A mower's 115 kg cutting head hangs on two arms. The right one also carries the head's belt drive and must close that belt off on its outer side. Datum: the arm's pivot, which is also the engine pulley's axis; distances are ahead / up.

- Pivot bush: 34 mm outside, 10 mm long.
- Head: three M10 screws at 596/183, 554/172 and 431/51.
- Cross-shaft housing at 435/340: four M6 on a 74 mm circle.
- Welded 12 mm studs: strut 460/142, clutch pivot 335/340, clutch actuator 528/195.
- The clutch lever works outside the arm, its fittings inside. An 18 mm spacer at 226/126 and two of 12 mm at 352/271 and 344/306 pass through, and swing with it 23° forward and 9° back.
- Two 10 mm belt keepers at -3/92 and 81/-31.
- A 30 mm lifting tube crosses below it at 360/-11, and carries it through a 20 mm rubber buffer, which may give by 8 mm.
- Two M6 cable clips at 85/162 and 375/399.
- The 132 mm engine pulley turns 4 mm inboard. Below the pivot the machine's side plate, 8 mm outboard of the arm, covers it.
- The belt's inner case meets the arm's inner face, with corners at 522/364, 465/425, 390/425 and 278/330.
- On a 50° side slope each arm takes about 430 N sideways.
- 300 a year.

Sideways stiffness decides the plate, because the arm bends toward a pulley only 4 mm away. Stiffness goes with the cube of thickness: 8 mm would bend twice as far as 10. I take 10 mm S355, which also gives the pivot bush its full length.

The plate is the belt's outer wall, so it has no lightening windows and reaches from pulley to pulley. Above and behind the pivot its edge lies 87 mm out, against the pulley's 66, which leaves a ledge for guard rims.

Laser cutting makes the outline and larger openings without tooling. The bush's seat is bored to H7, because only 0.04 mm of oversize holds the bush, and it would be loose in a drilled hole. The small holes are drilled, and those for the cable clips tapped. A 44 mm hole lets the cross shaft through.

Three arc slots about the clutch pivot let the lever's spacers pass. They are 2 mm wider than the spacers and cover the full 32°.

Bare slots would leave the belt drive within a finger's reach: beside the lever the widest stays open 20 mm wide and, with a stretched belt, up to 130 mm long, and the belt's idler turns 2 mm behind the plate. The spacers need the whole slots, so the cover must travel with the lever. I ask the lever's designer for two shutters of 1 mm steel, welded to its inner face in the 1.5 mm between it and the plate, with holes that let the spacers through. As drawn the lever has none, so the arm must not be made before the lever gets them.

The shutter for the wide slot is 30 mm wide, and runs from 33° ahead of the 18 mm spacer to 12° behind it. With the lever fully forward it stops 3 mm short of the strut's stud, so that stud is welded flush on the arm's inner face, with no fillet round its collar.

The shutter for the two narrow slots lies 25 to 83 mm from the clutch pivot and reaches 44° ahead of the 12 mm spacers; behind them the lever itself covers the slots. It is cut back to clear the cross-shaft housing by 1 mm when the lever is fully forward. Round the housing's full 88 mm flange that would leave 9 mm open with a stretched belt. I therefore ask the housing's designer to turn the 2 mm of flange next to the arm down to 81 mm, which still leaves 0.5 mm outside the M6 threads.

While the belt runs, no opening is then wider than 6 mm. ISO 13857 asks for 10 mm of distance behind such a slot, and the idler lies 10 + 2 = 12 mm below the plate's outer face. With the clutch out the wide slot opens behind the lever, and the belt still runs on for up to 2.5 s before the brake has stopped it and holds it.

The model, in build123d:

```python
"""Right arm. It is the outer wall of the engine belt's guard, from pulley to pulley, and carries the clutch.

The points are the machine's: x runs rearward, z up, and the pivot lies at (290, 250).
The solid's own origin is on the pivot's axis, halfway through the plate.
"""

import math
from build123d import *

def step(point, distance, angle):
    """The point that lies so far from another, in that direction."""
    return point[0] + distance * math.cos(math.radians(angle)), point[1] + distance * math.sin(math.radians(angle))


def heading(a, b):
    return math.degrees(math.atan2(b[1] - a[1], b[0] - a[0]))


def swung(point, centre, angle):
    """Where the point gets to when it turns anticlockwise about centre."""
    return step(centre, math.dist(centre, point), heading(centre, point) + angle)


def ring(centre, radius, count, first=0):
    return [step(centre, radius, first + 360 * k / count) for k in range(count)]


ORIGIN = (0, 0)
CLEAR = {3: 3.4, 4: 4.5, 5: 5.5, 6: 6.6, 8: 9, 10: 11, 12: 13.5}  # ISO 273 clearance holes
CRANK = (290, 250)
ARM_T = 10
SLEEVE_D = 30
ARM_BUSH = (34, SLEEVE_D, ARM_T)
CRADLE, CRADLE_D = (-70, 239), 30
BUFFER_GAP = 8
STRUT_HEAD = (-170, 392)
ARM_BOLTS = [(-306, 433), (-264, 422), (-141, 301)]
ARM_FRONT = [*[(x, CRADLE[1] + CRADLE_D / 2 + BUFFER_GAP) for x in (-40, -100)], (-156, 285, 6), (-157, 314), (-189, 363), (-240, 397), (-302, 417), (-324, 418, 6), (-324, 452, 8)]
CROSS = (-145, 590)
CROSS_SCREWS = ring(CROSS, 37, 4, 45)
INNER_CASE = [(-62, 388), (-135, 388), (-205, 478), (-232, 614), (-175, 675), (-100, 675), (12, 580)]
SPACER_D = 18
CLUTCH_PIVOT = (-45, 590)
CLUTCH_ANCHOR = (-238, 445)
CLUTCH_JOCKEY = step(CLUTCH_PIVOT, 240, -63)
CLUTCH_RANGE, SHOE_WEAR = [-9, 19], 4  # a new belt is engaged at 0 and one 25 longer at -9; at 19 the belt is slack and the brake is on, with a worn shoe 4 further
SHOE_WAY = -32
SHOE_HOLES, SHOE_SPACER_D = [step(ORIGIN, 86, angle) for angle in (-12, 12)], 12
SHOE = swung(CROSS, CLUTCH_PIVOT, CLUTCH_RANGE[1])  # the middle of its curve
SHOE_SCREWS = [step(SHOE, math.hypot(*p), heading(ORIGIN, p) + SHOE_WAY + CLUTCH_RANGE[1]) for p in SHOE_HOLES]
BELT_KEEPERS = [step(CRANK, 92, 88), step(CRANK, 87, 201)]
RIM_R = 82
ARM_CLIPS = [(205, 412), (-85, 649)]
X = Vector(1, 0, 0)
Y = Vector(0, 1, 0)


def elevation(datum=ORIGIN, y=0):
    """The plane of the side elevation, for a piece whose own origin is at that datum. It extrudes toward -y."""
    return Plane(origin=(-datum[0], y, -datum[1]), x_dir=X, z_dir=-Y)


def path(points, closed=True):
    """Lines through the points, with an arc at each corner that has a radius."""
    spots, corners = [Vector(p[0], p[1]) for p in points], []
    for k, (point, spot) in enumerate(zip(points, spots)):
        if len(point) < 3 or not point[2]:
            corners.append([spot])
            continue
        back, on = (spots[k - 1] - spot).normalized(), (spots[(k + 1) % len(spots)] - spot).normalized()
        half = math.radians(back.get_angle(on)) / 2
        tangent, crown = point[2] / math.tan(half), point[2] / math.sin(half) - point[2]
        corners.append([spot + back * tangent, spot + (back + on).normalized() * crown, spot + on * tangent])
    edges = []
    for k, corner in enumerate(corners):
        if len(corner) == 3:
            edges.append(Edge.make_three_point_arc(*corner))
        following = corners[(k + 1) % len(corners)][0]
        if (closed or k < len(corners) - 1) and (following - corner[-1]).length > 1e-6:
            edges.append(Edge.make_line(corner[-1], following))
    return Wire(edges)


def area(points):
    return sum(a[0] * b[1] - b[0] * a[1] for a, b in zip(points, [*points[1:], points[0]])) / 2


def outline(points, mode=Mode.ADD):
    add(Face(path(points if area(points) > 0 else points[::-1])), mode=mode)


def discs(d, *centres, mode=Mode.ADD):
    with Locations(*[c[:2] for c in centres]):
        Circle(d / 2, mode=mode)


def holes(d, *centres):
    discs(d, *centres, mode=Mode.SUBTRACT)


def arc_slot(centre, start, swing, width):
    """A slot that swings about centre from start, anticlockwise."""
    radius, first = math.dist(centre, start), heading(centre, start)
    arc = Edge.make_three_point_arc(*[step(centre, radius, first + swing * share) for share in (0, 0.5, 1)])
    SlotArc(arc, width, mode=Mode.SUBTRACT)


def arm_sketch(upper_and_rear):
    outline(ARM_FRONT + upper_and_rear)
    holes(ARM_BUSH[0], CRANK)
    holes(CLEAR[10], *ARM_BOLTS)
    holes(12.3, STRUT_HEAD)


edge, swing = RIM_R + 5, CLUTCH_RANGE[1] + SHOE_WEAR
rear = [step(CRANK, edge / math.cos(math.radians(30)), 21) + (edge,), step(step(CRANK, edge, -9), 9, -99) + (4,), (305, 200, 25), (200, 202, 16), (150, 237, 40)]
with BuildPart() as arm:
    with BuildSketch(elevation(CRANK)):
        arm_sketch([(-246, 460, 10), (-224, 485, 10), *INNER_CASE[3:], *rear])
        holes(44, CROSS)
        holes(CLEAR[6], *CROSS_SCREWS)
        holes(12.3, CLUTCH_PIVOT, CLUTCH_ANCHOR)
        holes(10.3, *BELT_KEEPERS)
        holes(6, *ARM_CLIPS)
        for point, d in ((CLUTCH_JOCKEY, SPACER_D), *[(p, SHOE_SPACER_D) for p in SHOE_SCREWS]):
            arc_slot(CLUTCH_PIVOT, swung(point, CLUTCH_PIVOT, -swing), swing - CLUTCH_RANGE[0], d + 2)  # these need shutters on the clutch lever, to keep fingers out
    extrude(amount=ARM_T / 2, both=True)

result = arm.part
```
